- Purpose: a captive ring nut that pulls a removable drone arm onto its socket by hand, with wet or gloved fingers.
- Datum: the face where arm and socket meet; the arm's side is positive.
- Socket: male M45 × 1.5 thread from -11 to 0; a rubber brake ring, 45.5 mm outside, at -12; a 48 mm flange whose face is at -14.
- Arm: a 43 mm flange from 0 to +4.5, then a 40 mm tube. The collar goes on before the tube and must not come off over the flange.
- Load: an axial pull of 1.5 kN, if all of the arm's 33 N m were to lever on the flange's edge.
- Rain and grit, with frequent assembly.
- 720 a year.

Everything inside is concentric, so the collar is turned from 6061 and anodised. Only the grip needs the mill.

A 3.5 mm lip with a 40.4 mm bore slides on the tube and pulls on the back of the 43 mm flange. The ring it bears on is about 170 mm², so 1.5 kN presses it at 9 MPa. The thread overlaps the socket's by about 10 mm, some six turns.

At the mouth, 3 mm of plain 45.1 mm bore squeezes the brake ring by 0.2 mm all round, which resists loosening. The mouth stops 0.5 mm short of the socket's flange, so the arm seats first.

Outside it is 52 mm across, with twenty flutes 1 mm deep for grip. They leave more than 2 mm of wall over the thread's relief. The arm's end is chamfered.

The model, in build123d:

```python
"""Collar. Z = 0 is its mouth, which lies at -13.5 from the face where arm and socket meet when the collar is tight; +Z points out along the arm."""

from build123d import *

COLLAR_THREAD = 45
COLLAR_D, COLLAR_L, COLLAR_LIP, COLLAR_RELIEF, COLLAR_MOUTH = 52, 21.5, 3.5, (45.6, 3.5), (45.1, 3)
FLUTES, FLUTE_D, FLUTE_DEPTH, FLUTE_L = 20, 4, 1, 17
TUBE_D = 40


def half_section(*points):
    """The section of a turned piece, from (diameter, z) corners."""
    return Plane.XZ * Face(Wire.make_polygon([(d / 2, z) for d, z in points]))


DOWN = (Align.CENTER, Align.CENTER, Align.MAX)
COLLAR_SEAT = COLLAR_L - COLLAR_LIP
COLLAR_OUTSIDE = [(COLLAR_D - 1, 0), (COLLAR_D, 0.5), (COLLAR_D, COLLAR_L - 3), (COLLAR_D - 4, COLLAR_L)]
COLLAR_INSIDE = [
    (COLLAR_MOUTH[0] + 1, 0), (COLLAR_MOUTH[0], 0.5), COLLAR_MOUTH, (COLLAR_THREAD, COLLAR_MOUTH[1]),
    (COLLAR_THREAD, COLLAR_SEAT - COLLAR_RELIEF[1]), (COLLAR_RELIEF[0], COLLAR_SEAT - COLLAR_RELIEF[1]),
    (COLLAR_RELIEF[0], COLLAR_SEAT), (TUBE_D + 0.4, COLLAR_SEAT), (TUBE_D + 0.4, COLLAR_L),
]
FLUTE_PCD = COLLAR_D - 2 * FLUTE_DEPTH + FLUTE_D

with BuildPart() as collar:
    revolve(half_section(*COLLAR_OUTSIDE, *COLLAR_INSIDE[::-1]), Axis.Z)
    with Locations((0, 0, COLLAR_L)), PolarLocations(FLUTE_PCD / 2, FLUTES):
        Cylinder(FLUTE_D / 2, FLUTE_L, align=DOWN, mode=Mode.SUBTRACT)

result = collar.part
```
